This part joins a 4 kg servo motor to its machine, 40,000 a year, in oil mist. Sizes run from the mounting face, rearward positive. The machine has an 80 mm pilot bore, 5 mm deep, with a 50 mm hole beyond it, and four M6 screws on a 100 mm circle at 45°, within a 90 mm square.

A 15 mm shaft passes through a 37 x 5 oil seal, whose outer face may stand at -7. The 35 x 10 bearing sits from 1 to 11, kept from moving forward by a 1.5 mm bore circlip, and brings 317 N across and 193 N forward. At 12 lies the stator, with an 84 mm register 3 deep, a 2.5 mm clocking pin at radius 44.7 and 250°, and four M4 bolts on a 94 mm circle from 31.2°, reaching forward to 5.5. The 80.6 mm winding comes forward to 4.8. Stator torque peaks at 10 N m.

Bearing, seal and pilot must share one axis, or the shaft runs out against the machine. I die-cast the housing in A380, parted at the mounting face, and then cut pilot, face, seal bore and bearing seat in one chucking from the front. The bearing therefore enters from the front, against a shoulder at 11, with the circlip groove ahead of it.

An 83.98 mm spigot, 2.6 mm high, enters the stator's register and stops 0.4 mm short of its floor. The flange is 6 mm thick. Behind the pilot the floor is 4.5 mm thick, and eight ribs run from the bearing hub to the wall; they stop 2.4 mm short of the winding.

The M4 bolts get 6.5 mm of engagement. Their drilled holes end 1.9 mm short of the mounting face, so oil has no way in along the threads. The lobes beside them are cored out to keep the casting's sections even.

The part in CadQuery (millimetres):

```python
"""Front housing."""

import math
import cadquery as cq

FLANGE, FLANGE_T, FLANGE_CLIP_D, FLANGE_CORNER_R = 90, 6, 119, 3
MOUNT_CIRCLE, MOUNT_HOLE = 100, 6.6  # for M6 screws; circle and pilot are those of IEC 60072 FF100
PILOT_D, PILOT_H = 80, 4
BOSS_D, BOSS_H = 45, 7
SEAL_D = 37
SEAL_W = 5
FRONT_BEARING, FRONT_BEARING_Z = (17, 35, 10), 1  # 6003
FRONT_LIP_D, FRONT_HUB_D, FRONT_HUB_Z = 31, 43, 12.4
FRONT_FLOOR_Z, FRONT_LEDGE_Z, FRONT_RIBS = 0.5, 3, 8
BORE_GROOVE_D = 37
BORE_GROOVE_W = 1.6
STOCK = 0.6
NOSE = 0.2
FRONT_DRAFT = 1
CORE_DRAFT = 2
DEEP_DRAFT = 1.5
RIB_T, CAST_R = 2.6, 0.8
SCALLOP_X, SCALLOP_Y, SCALLOP_R, LOBE_POCKET_R = 42, 17, 3.3, 2.65  # cores that hollow the lobes
STACK_OUTLINE = (44.8, 28.8, 5.5, 6.5)
STACK_FRONT_Z = 12
LOBE_CIRCLE, TIE_ANGLE = 94, 31.2
TIE_TAP_DEPTH = 7.8
REGISTER_D, SPIGOT_PLAY, SPIGOT_H, CAVITY_D = 84, 0.02, 2.6, 81.2
DOWEL_D = 2.5
DOWEL_L = 8
DOWEL_OUT = 2.5
DOWEL_R, DOWEL_ANGLE, DOWEL_LAND = 44.7, 250, 17.8  # its lobe's core keeps so far from the middle of the flat
SHEET, END_SHEETS = 0.5, 6
IRON_FRONT_Z = STACK_FRONT_Z + END_SHEETS * SHEET


def polar(radius, angle):
    return radius * math.cos(math.radians(angle)), radius * math.sin(math.radians(angle))


def turned_by(point, angle):
    """A point of the XY plane, turned about Z."""
    c, s = polar(1, angle)
    return point[0] * c - point[1] * s, point[0] * s + point[1] * c


def lean(height, angle):
    """How far a drafted wall leans over its height."""
    return height * math.tan(math.radians(angle))


LOBE_ANGLES = [angle + 90 * k for angle in (TIE_ANGLE, 90 - TIE_ANGLE) for k in range(4)]
TIE_HOLES = [polar(LOBE_CIRCLE / 2, angle) for angle in LOBE_ANGLES[:4]]
DOWEL_AT = polar(DOWEL_R, DOWEL_ANGLE)
MOUNT_HOLES = [polar(MOUNT_CIRCLE / 2, 45 + 90 * k) for k in range(4)]
M4_DRILL = 3.3
PAST_TAP = 1.3
M4_CORE = (2.9, 8.7)
SPIGOT_R, FRONT_SHOULDER_Z = (REGISTER_D - SPIGOT_PLAY) / 2, FRONT_BEARING_Z + FRONT_BEARING[2]
LOBE_R = 55
FRONT_FACE = [(SEAL_D / 2 - 2, -BOSS_H), (BOSS_D / 2 - 0.4, -BOSS_H), (BOSS_D / 2, 0.4 - BOSS_H), (BOSS_D / 2, -PILOT_H, NOSE),
              (PILOT_D / 2 - 0.5, -PILOT_H), (PILOT_D / 2, 0.5 - PILOT_H), (PILOT_D / 2, 0, NOSE), (FLANGE_CLIP_D / 2 + 1, 0)]
FRONT_BORE = [(SEAL_D / 2 + 0.4, -BOSS_H), (SEAL_D / 2, 0.8 - BOSS_H), (SEAL_D / 2, SEAL_W - BOSS_H, NOSE),
              (FRONT_BEARING[1] / 2 + 0.3, SEAL_W - BOSS_H), (FRONT_BEARING[1] / 2, SEAL_W - BOSS_H + 0.5),
              (FRONT_BEARING[1] / 2, FRONT_SHOULDER_Z, NOSE), (FRONT_LIP_D / 2, FRONT_SHOULDER_Z), (FRONT_LIP_D / 2, FRONT_HUB_Z + 1)]
BORE_GROOVE = (BORE_GROOVE_D, FRONT_BEARING_Z - BORE_GROOVE_W + 0.05, BORE_GROOVE_W)


def spigot_contour(face_z, way):
    """The spigot that enters the end laminations, and the face that the stack is clamped on."""
    end = face_z + way * SPIGOT_H
    return [(CAVITY_D / 2 - 1.5, end), (SPIGOT_R - 0.3, end), (SPIGOT_R, end - way * 0.5), (SPIGOT_R, face_z), (LOBE_R, face_z)]


def shape(*points):
    """A sketch through corners (a, b) or (a, b, corner radius)."""
    sketch = cq.Sketch().polygon([p[:2] for p in (*points, points[0])])
    for a, b, radius in (p for p in points if len(p) == 3):
        sketch = sketch.vertices(cq.selectors.NearestToPointSelector((a, b, 0))).fillet(radius).reset()
    return sketch


def turn(*points):
    """Revolves a half section (r, z) about Z."""
    return cq.Workplane("XZ").placeSketch(shape(*points)).revolve(360, (0, 0, 0), (0, 1, 0))


def turn_off(contour, beyond_z):
    """All that lies between a faced contour and beyond_z."""
    return turn(*contour, (contour[-1][0], beyond_z), (contour[0][0], beyond_z))


def bore_out(contour):
    return turn(*contour, (0, contour[-1][1]), (0, contour[0][1]))


def at_places(tool, places, z):
    """Copies of a tool at places of station z."""
    return cq.Workplane(origin=(0, 0, z)).pushPoints(places).eachpoint(lambda loc: tool.val().moved(loc), True)


def drill(places, z, way, d, depth):
    """Drilled holes with a 118 degree point, from station z toward way (1 or -1)."""
    bit = turn((0, 0), (d / 2, 0), (d / 2, way * depth), (0, way * (depth + 0.3 * d)))
    return at_places(bit, places, z)


def counterbore(places, z, way, d, depth):
    return cq.Workplane(origin=(0, 0, z)).pushPoints(places).circle(d / 2).extrude(way * depth)


def core_pins(places, z, way, d, depth):
    """Cast leads for the drill, of diameter d at the mouth."""
    pin = turn((0, 0), (d / 2, 0), (d / 2 - lean(depth, DEEP_DRAFT), way * depth, 0.5), (0, way * depth))
    return at_places(pin, places, z)


def drafted(sketch, z, amount, angle):
    """Extrudes a sketch along Z from station z, its walls leaning in by the draft angle."""
    return cq.Workplane(origin=(0, 0, z)).placeSketch(sketch).extrude(amount, taper=angle)


def radial_rib(inner_r, outer_r, floor_z, top_z):
    """A rib along X with rounded roots and crests."""
    root, sunk_z = RIB_T / 2 + lean(abs(top_z - floor_z), CORE_DRAFT), floor_z - math.copysign(1, top_z - floor_z)
    section = about_y([(root + 1.5, sunk_z), (root + 1.5, floor_z), (root, floor_z, CAST_R), (RIB_T / 2, top_z, CAST_R)])
    return cq.Workplane("YZ", origin=(inner_r, 0, 0)).placeSketch(shape(*section)).extrude(outer_r - inner_r)


def body_outline(sizes, grown=0):
    """The square with notched corners that stack and housings share."""
    half, notch, corner_r, notch_r = sizes[0] + grown, sizes[1] + grown, sizes[2] + grown, sizes[3] - grown
    quarter = [(half, notch, corner_r), (notch, notch, notch_r), (notch, half, corner_r)]
    return shape(*[(*turned_by(p, 90 * k), p[2]) for k in range(4) for p in quarter])


def about_y(side):
    """Corners on one side of Y, followed by those on the other."""
    return [*side, *[(-p[0], *p[1:]) for p in reversed(side)]]


def lobe_core(angle, open_corner):
    """The ridge on the main core that hollows a lobe: beside its tie bolt, or else right into its corner."""
    hole_x, hole_y = polar(LOBE_CIRCLE / 2, TIE_ANGLE)
    near, inner_x = DOWEL_LAND if abs(angle - DOWEL_ANGLE) < 15 else SCALLOP_Y - SCALLOP_R, CAVITY_D / 3
    if open_corner:
        far, outer_x, corner_r = hole_y + LOBE_POCKET_R, hole_x + LOBE_POCKET_R, LOBE_POCKET_R
    else:
        far, outer_x, corner_r = SCALLOP_Y + SCALLOP_R, SCALLOP_X, SCALLOP_R - 0.5
    corners = [(inner_x, near), (outer_x, near, corner_r), (outer_x, far, corner_r), (inner_x, far)]
    side = 1 if angle % 90 < 45 else -1
    return shape(*[(*turned_by((x, side * y), angle - side * TIE_ANGLE), *r) for x, y, *r in corners])


def front_casting():
    """As it leaves the die, which parts at the mounting face."""
    face_z, pilot_z, boss_z = -STOCK, -PILOT_H - STOCK, -BOSS_H - STOCK
    end_z, room_r, hub_r = STACK_FRONT_Z + SPIGOT_H + STOCK, CAVITY_D / 2, FRONT_HUB_D / 2
    seal_r, seat_r, lip_r = SEAL_D / 2 - STOCK, FRONT_BEARING[1] / 2 - STOCK, FRONT_LIP_D / 2 - STOCK
    flange = (
        cq.Sketch()
        .rect(FLANGE, FLANGE)
        .circle(FLANGE_CLIP_D / 2, mode="i")
        .vertices()
        .fillet(FLANGE_CORNER_R)
        .reset()
    )
    casting = drafted(flange, face_z, FLANGE_T - face_z, FRONT_DRAFT)
    casting = casting.union(drafted(body_outline(STACK_OUTLINE, FLANGE / 2 - STACK_OUTLINE[0]), face_z, STACK_FRONT_Z + 2 * STOCK, FRONT_DRAFT))
    # Seal boss, pilot and spigot
    casting = casting.union(turn(
        (0, boss_z), (BOSS_D / 2 + 0.4, boss_z), (BOSS_D / 2 + STOCK, pilot_z, 0.8), (PILOT_D / 2 + 0.4, pilot_z), (PILOT_D / 2 + STOCK, face_z),
        (SPIGOT_R + STOCK, STACK_FRONT_Z + STOCK), (SPIGOT_R + 0.4, end_z), (0, end_z)))
    # Room for the end turns, round the bearing hub
    casting = casting.cut(turn(
        (0, end_z), (room_r + lean(end_z - FRONT_LEDGE_Z, CORE_DRAFT) / 2, end_z), (room_r - lean(end_z - FRONT_LEDGE_Z, CORE_DRAFT) / 2, FRONT_LEDGE_Z, 1),
        (room_r - 2.2, FRONT_LEDGE_Z, 1), (room_r - 4.7, FRONT_FLOOR_Z, 2), (hub_r + 0.6, FRONT_FLOOR_Z, 1.5), (hub_r, FRONT_HUB_Z, 0.8), (0, FRONT_HUB_Z)))
    for angle in LOBE_ANGLES:
        core = drafted(lobe_core(angle, angle % 90 > 45), end_z, FRONT_LEDGE_Z - end_z, CORE_DRAFT)
        casting = casting.cut(core.faces("<Z").edges().fillet(CAST_R))
    casting = casting.cut(core_pins(TIE_HOLES, STACK_FRONT_Z + STOCK, -1, *M4_CORE))
    rib = radial_rib(hub_r - 1, room_r - 1, FRONT_FLOOR_Z, FRONT_LEDGE_Z - 0.6)
    for k in range(FRONT_RIBS):
        casting = casting.union(rib.rotate((0, 0, 0), (0, 0, 1), (k + 0.5) * 360 / FRONT_RIBS))
    # Cored bore
    return casting.cut(bore_out([
        (seal_r + 0.2, boss_z), (seal_r - 0.1, SEAL_W + boss_z), (seat_r + 0.3, SEAL_W + boss_z), (seat_r - 0.2, FRONT_SHOULDER_Z - STOCK),
        (lip_r + 0.1, FRONT_SHOULDER_Z - STOCK), (lip_r, FRONT_HUB_Z)]))


groove_d, groove_z, groove_w = BORE_GROOVE
housing = (
    front_casting()
    .cut(turn_off(FRONT_FACE, -BOSS_H - 2))
    .cut(bore_out(FRONT_BORE))
    .cut(counterbore([(0, 0)], groove_z, 1, groove_d, groove_w))
    .cut(turn_off(spigot_contour(STACK_FRONT_Z, 1), IRON_FRONT_Z + 2))
    .cut(counterbore(MOUNT_HOLES, 0, 1, MOUNT_HOLE, FLANGE_T))
    .cut(drill(TIE_HOLES, STACK_FRONT_Z, -1, M4_DRILL, TIE_TAP_DEPTH + PAST_TAP))
    .cut(counterbore(TIE_HOLES, STACK_FRONT_Z, -1, 4, TIE_TAP_DEPTH))
    .cut(drill([DOWEL_AT], STACK_FRONT_Z, -1, DOWEL_D, DOWEL_L - DOWEL_OUT))
)

result = housing
```
